A grooved steel rotor, 19.92 mm in diameter, lies level in this body and carries salt or spice from a canister above to a 10 mm chute below. The bodies stand on a shelf at 62 mm pitch, each on two M4 screws from above, placed diagonally at 23.5 mm from the middle in both directions. The canister has a neck 17.9 mm wide and 7 mm long. A gear motor is screwed to the rear with two M3, 11.5 mm either side of the rotor's axis and 10 mm above it; its gear housing hangs 31 mm below the axis and must clear the shelf. The motor itself, 24.4 mm thick, goes on down to 74 mm below the axis, through a 27 mm slot in the shelf behind the body. Canister and lid add 152 mm under a roof 231 mm above the shelf. The motor peaks at 1.5 N m. A machine has three; 900 a year.

Steel turning in acetal needs no bush or oil near food, so the body itself is the rotor's bearing. Acetal bar comes 60 mm square; sawn to length and milled to 58 mm, it needs only drilling, reaming and tapping.

The block is 58 mm square, which leaves 4 mm between neighbours, and 60 mm high. The rotor's axis lies 38 mm up, so the gear housing hangs 7 mm clear of the shelf. The 20 mm bore gives the rotor 0.04 mm a side, a small gap for powder to creep into.

An 18 mm seat, 8 mm deep, takes the canister's neck. The drill's cone at its bottom narrows to the 10 mm throat, but at 31° it is too flat for ground spice to slide: a thin ring stays there until the seat is brushed out. The M4 holes run the full height, so the screws clamp the block and not its threads.

The part in FreeCAD (millimetres):

```python
"""Meter block, about the middle of the rotor's axis: it stands on the shelf at z = -38, and its rear looks along +y."""

import FreeCAD as App
import Part
from FreeCAD import Vector

CLEAR = {3: 3.4, 4: 4.5, 5: 5.5, 6: 6.6, 8: 9}
PY, NY, PZ, NZ = Vector(0, 1, 0), Vector(0, -1, 0), Vector(0, 0, 1), Vector(0, 0, -1)
NX = Vector(-1, 0, 0)
SHELF_Z = 1292
METER_Z = 1330
METER = 58
METER_H = 60
METER_SCREWS, ROTOR_D, NECK_D, CHUTE_D = [(-23.5, -23.5), (23.5, 23.5)], 20, 18, 10
SMALL_SCREWS = [(-11.5, -10), (11.5, -10)]  # small worm gear motor


def drilled(point, way, diameter, depth):
    """A hole from a point along way, with a drill's point."""
    r = diameter / 2
    shank = Part.makeCylinder(r, depth, point, way)
    tip = Part.makeCone(r, 0, 0.6 * r, point + way * depth, way)
    return shank.fuse(tip)


METER_DRIVE = App.Placement(Vector(0, METER / 2, 0), App.Rotation(NX, NZ, NY, "ZXY"))  # on the rear face, with its y downward, as the motor hangs
METER_LEVELS = (SHELF_Z - METER_Z, SHELF_Z + METER_H - METER_Z)


def make_meter_block():
    low, high = METER_LEVELS
    meter = Part.makeBox(METER, METER, METER_H, Vector(-METER / 2, -METER / 2, low))
    meter = meter.cut(Part.makeCylinder(ROTOR_D / 2, METER, Vector(0, -METER / 2, 0), PY))
    meter = meter.cut(Part.makeCylinder(CHUTE_D / 2, METER_H, Vector(0, 0, low), PZ))
    meter = meter.cut(drilled(Vector(0, 0, high), NZ, NECK_D, 8))
    for x, y in METER_SCREWS:
        meter = meter.cut(Part.makeCylinder(CLEAR[4] / 2, METER_H, Vector(x, y, low), PZ))
    for x, y in SMALL_SCREWS:
        meter = meter.cut(drilled(METER_DRIVE.multVec(Vector(x, y, 0)), NY, 3, 11))
    return meter.removeSplitter()


result = make_meter_block()
Part.show(result)
```
